Keep fingers, straps and grit out of the open gear pair of a stair chair's track drive, which turns just outside the side plate; the chair's two sides are mirror images, and 400 guards are needed a year. From the plate's outer face and the pulley's axle: the gear has a tip radius of 72 mm and lies 4 to 18 mm out; the pinion, 88 mm away, has a tip radius of 20 mm, and its shaft ends 20.5 mm out; the pulley, of 86 mm radius, begins 21 mm out and the belt's edge 17 mm out. The pulley's six 28 mm holes pass over the gear, and a side cover shuts them from outside. The track beam ends 82 mm from the axle along the track; its end is notched for the guard, 33 mm deep and 68 mm to either side of the track's middle line. Four motor screw heads, 10.5 mm wide and 3.3 mm high, sit on a 28 mm radius round the pinion, at 45° to the track, which is 25.7° off the line from axle to pinion.

The pulley already covers most of the gear, and the side cover shuts the pulley's holes, so the guard is mainly a wall round both wheels, open over the gear. With that cover off a finger reaches the teeth through the holes, so the track must not run then. The wall is 2.5 mm thick and passes the gear's teeth with 3 mm, or 2 mm at the lip that the cut-away roof leaves. At 16 mm high it would stay 1 mm below the belt's edge. That is too low: the belt's teeth begin 5 mm outside the wall, so a 5 mm slit would stay open between wall and pulley, and the gear's teeth would stand 2 mm up into it. So the wall goes up to 20 mm, which leaves 1 mm to the pulley and 5 mm to the belt's teeth. The bosses stay at 16 mm, below the belt's edge: the lower one comes within 5 mm of the belt's teeth where nothing backs the belt, and a stair edge can press the belt in that far. The wall there lies 4 mm further in. The bosses' holes are 12 mm deep and end inside them, or they would cut through the higher wall.

Only the pinion needs a lid. A cup 50 mm across and 24 mm high leaves 1 mm over the shaft's end, and it is cut off at 20 mm, and so left open, where the pulley covers it.

Two bosses take threaded inserts, so the screws come from behind the plate. The motor's screw heads fall in different places on the two sides. Pockets 3.6 mm deep for both patterns would let one guard serve left and right. But four of them would cut right through the wall, and on either side two of these would stay empty: openings 11 mm wide and 3.6 mm high, through which grit would reach the pinion. So there is a left guard and a right one, each with only its own four pockets. Two of these still cut the wall, but screw heads fill them. Sintering needs no mould for the second guard.

With a cup, a cut-away roof and pockets underneath, 200 of each a year do not pay for a mould. Sintered PA12 gives the shape directly.

The model, in CadQuery, builds the right guard; with SIDE set to 1 it builds the left one.

```python
"""Gear guard. A wall round gear and pinion, roofed over where the pulley does not cover them; x runs from the axle to the motor."""

import math
import cadquery as cq

SIDES = (-1, 1)
SIDE = -1  # -1 builds the right guard, 1 the left


def polar(r, angle, about=(0, 0)):
    return (about[0] + r * math.cos(math.radians(angle)), about[1] + r * math.sin(math.radians(angle)))


def turned_by(p, angle, about=(0, 0)):
    return polar(math.hypot(p[0], p[1]), math.degrees(math.atan2(p[1], p[0])) + angle, about)


PLATE_IN, PLATE_T = 248, 6
PLATE_OUT = PLATE_IN + PLATE_T
BELT_Y = 296
BELT_PITCH, PULLEY_TEETH, BELT_TEETH = 8, 68, 346
PITCH_R = PULLEY_TEETH * BELT_PITCH / (2 * math.pi)
AXLE_U = (BELT_TEETH - PULLEY_TEETH) * BELT_PITCH / 4
PULLEY_R = PITCH_R - 0.7
PULLEY_W = 42
PULLEY_IN = BELT_Y - PULLEY_W / 2
MODULE = 2
PINION_TEETH = 18
GEAR_TEETH = 70
MOTOR_ANGLE = -5 * 360 / GEAR_TEETH
MOTOR_AT = polar(MODULE * (PINION_TEETH + GEAR_TEETH) / 2, MOTOR_ANGLE, (-AXLE_U, 0))
MOTOR_SCREW_R = 28
GUARD_R, GUARD_NOSE_R, GUARD_WALL, GUARD_H, GUARD_CUP = 77.5, 29.5, 2.5, 20, (25, 24)
GUARD_BOSS_H, GUARD_HOLE = 16, 12  # the bosses stay below the belt's edge, and the inserts' holes end inside them
GUARD_SCREWS = [polar(80, MOTOR_ANGLE + side * 40, (-AXLE_U, 0)) for side in SIDES]


def guard_outline(inset):
    centres, big, small = math.dist(MOTOR_AT, (-AXLE_U, 0)), GUARD_R - inset, GUARD_NOSE_R - inset
    lean = math.degrees(math.acos((big - small) / centres))
    return (
        cq.Workplane("XY")
        .moveTo(*polar(big, lean))
        .threePointArc(polar(big, 180), polar(big, -lean))
        .lineTo(*polar(small, -lean, (centres, 0)))
        .threePointArc(polar(small, 0, (centres, 0)), polar(small, lean, (centres, 0)))
        .close()
    )


motor, (cup_r, cup_h) = (math.dist(MOTOR_AT, (-AXLE_U, 0)), 0), GUARD_CUP


def guard_body(inset):
    cup = cq.Workplane("XY").pushPoints([motor]).circle(cup_r - inset).extrude(cup_h - inset)
    return guard_outline(inset).extrude(GUARD_H - inset).union(cup)


screws = [turned_by((u + AXLE_U, v), -MOTOR_ANGLE) for u, v in GUARD_SCREWS]
motor_screws = [polar(MOTOR_SCREW_R, a + SIDE * MOTOR_ANGLE, motor) for a in (45, 135, 225, 315)]

guard = (
    guard_body(0)
    .cut(guard_body(GUARD_WALL))
    .cut(cq.Workplane("XY").circle(GUARD_R - GUARD_WALL - 1).extrude(2 * cup_h))
    .cut(cq.Workplane("XY", origin=(0, 0, PULLEY_IN - PLATE_OUT - 1)).circle(PULLEY_R + 1.5).extrude(cup_h))
    .union(cq.Workplane("XY").pushPoints(screws).circle(5).extrude(GUARD_BOSS_H))
    .cut(cq.Workplane("XY").pushPoints(screws).circle(2.5).extrude(GUARD_HOLE))
    # over the heads of this side's motor screws
    .cut(cq.Workplane("XY").pushPoints(motor_screws).circle(5.6).extrude(3.6))
)

result = guard
```
